We are welding a square lattice tower that carries a camera crane on a vehicle. Its four uprights are 50 mm aluminium tubes at 240 mm centres, so each face has 190 mm clear between them.

You have the sloping brace of the tall bays. It runs from one upright to the next at 36 degrees to the horizontal, with its axis in the plane of the uprights' axes, and is welded all round at both ends. When the vehicle swerves with the crane out, one face of the tower may see 800 N of sideways shear, in either direction, and one brace has to take it alone. The tower stands outdoors and should stay light. Thirty-two braces a year, cut by hand, so please keep the ends simple.

At 36 degrees, 800 N of shear becomes 800 / cos 36° = 990 N along the brace, in push or pull. An aluminium tube of 16 × 2 mm has 88 mm² of section, so that is only 11 MPa. Buckling over its 235 mm length is no limit either, as the elastic load is about 27 kN. The wall is thus set by welding rather than by load: it has to join a larger tube without burning through.

The length follows from the gap: 190 / cos 36° = 235 mm along the centre line. Both ends are plain saw cuts at the same angle and parallel to each other, so the saw is set once for all 32.

A flat cut against a round upright leaves a gap of 1.3 mm at the sides of a 16 mm tube. The weld fills that, which saves milling a hollow into every end.

The model, in CadQuery:

```python
"""Long diagonal, drawn upright: z runs along the brace from its middle, y square to the tower's face."""

import math
import cadquery as cq

CHORD_PITCH = 240
CHORD_D = 50
BRACE_D, BRACE_WALL = 16, 2
LONG_SLOPE = 36
BAY_CLEAR = CHORD_PITCH - CHORD_D


def cos(degrees):
    return math.cos(math.radians(degrees))


def tan(degrees):
    return math.tan(math.radians(degrees))


slope = LONG_SLOPE

half, shift = BAY_CLEAR / 2 / cos(slope), BRACE_D * tan(slope)
mitred = (
    cq.Workplane("XZ")
    .polyline([(-BRACE_D, -half - shift), (BRACE_D, -half + shift), (BRACE_D, half + shift), (-BRACE_D, half - shift)])
    .close()
    .extrude(BRACE_D, both=True)
)
tube = (
    cq.Workplane("XY")
    .workplane(offset=-half - BRACE_D)
    .circle(BRACE_D / 2)
    .circle(BRACE_D / 2 - BRACE_WALL)
    .extrude(2 * half + 2 * BRACE_D)
    .intersect(mitred)
)

result = tube
```
